- Needed: 60,000 a year, three in each servo.
- Two of them carry the turning 2.5 mm journals of a hardened gear shaft. The third holds the end of a fixed 2.5 mm pin, which slips in at assembly.
- Housing: aluminium, hole 3.5 diameter, at least 2.1 deep, with a small countersink at its mouth.
- The gear beside it runs against the bush's end face. That face stands 0.3 outside the housing, and the gear has 0.06 of play at each end.
- Load at stall: about 130 N on a turning journal, 350 N on the fixed pin.
- Speed up to 1,150 rpm, greased, with frequent reversals.
- Play on the shaft must stay near 0.02, since it adds to the free play of the servo.

Hardened steel turning straight in aluminium would wear the hole, so the shaft gets a phosphor bronze bush. It is turned from bar, knurled outside and reamed.

The outside is 3.52 for a 0.02 press in the 3.5 hole. Pressing closes the bore by about 0.01, so it is reamed to 2.53 to end at 2.52 and leave the 0.02 asked for. The body is 1.8 long behind a flange of 4.5 × 0.3. The flange sets the depth when the bush is pressed in and gives the gear a bronze face to run against.

At 350 N the pressure is 350 / (2.5 × 1.9) = 74 MPa on a pin that doesn't turn, which bronze bears. A 0.2 countersink in the bore lets the shaft find its way in, and a 0.1 chamfer outside starts the press.

CAD program (OpenSCAD, mm):

```openscad
// Pin bush.

$fn = 96;

EDGE = 0.1;
BORE_LEAD_IN = 0.2;
BUSH_D = 3.5;
BUSH_L = 1.8;
BUSH_FLANGE_D = 4.5;
BUSH_FLANGE_T = 0.3;
BUSH_PRESS = 0.02;
BUSH_BORE = 2.53;
length = BUSH_L;
bore = BUSH_BORE;

module bush() {
    body_r = (BUSH_D + BUSH_PRESS) / 2;
    top = BUSH_FLANGE_T + length;

    rotate_extrude()
        polygon([
            [bore / 2 + BORE_LEAD_IN, 0],
            [BUSH_FLANGE_D / 2, 0],
            [BUSH_FLANGE_D / 2, BUSH_FLANGE_T],
            [body_r, BUSH_FLANGE_T],
            [body_r, top - EDGE],
            [body_r - EDGE, top],
            [bore / 2, top],
            [bore / 2, BORE_LEAD_IN]
        ]);
}

bush();
```
